Background: in the base of a delivery robot, each castor hangs under a bent steel support that would flex on its own. A distance piece on the castor's axis ties it to the frame's top plate.

Requirements:
- Space between the support's upper face and the top plate's underside: 74 mm.
- An M6 × 16 screw enters from each end, through the 5 mm top plate above and the 6 mm support below; both have 6.6 mm holes.
- The lower screw is tightened before the castor is fitted, the upper one when the support and the top plate come together. The piece must not turn with them.
- Load: up to 400 N along its axis, from half the laden robot on one castor.
- Dry indoor air.
- Each robot has four castors, which makes 8,000 pieces a year.

Strength hardly counts here: 400 N on about 118 mm² round the thread is 3.4 MPa. Holding the piece while its screws are tightened does count, so I take hexagon bar, 13 mm across flats, which fits a common spanner and needs no milled flats.

It is turned from free-cutting bright bar: faced to 74 mm, chamfered and tapped at both ends. The length is the one size that needs care, because it sets the support parallel to the plate.

The screws reach 11 mm into the upper end and 10 mm into the lower. Threads 13 mm deep leave room beyond their tips. The chamfers take off the hexagon's corners and leave a round face of 12.6 mm to bear round the 6.6 mm holes. Zinc plating is enough indoors.

The model, in CadQuery:

```python
"""Hexagon post."""

import math
import cadquery as cq

CASTOR_H = 98
TOP_Z = 178
BRIDGE_T = 6
BRIDGE_TOP = CASTOR_H + BRIDGE_T
HEX_AF = 13
POST_THREAD = {6: 13, 8: 16}

length = TOP_Z - BRIDGE_TOP
thread = 6
across_flats = HEX_AF

radius = across_flats / math.sqrt(3)
edge = radius - across_flats / 2 + 0.2

turned = (
    cq.Workplane("XZ")
    .polyline([
        (0, 0),
        (radius - edge, 0),
        (radius + 1, edge + 1),
        (radius + 1, length - edge - 1),
        (radius - edge, length),
        (0, length),
    ])
    .close()
    .revolve(360, (0, 0), (0, 1))
)

bar = (
    cq.Workplane("XY")
    .polygon(6, 2 * radius)
    .extrude(length)
    .intersect(turned)
    .faces(">Z").workplane()
    .hole(thread, POST_THREAD[thread])
    .faces("<Z").workplane()
    .hole(thread, POST_THREAD[thread])
)

result = bar
```
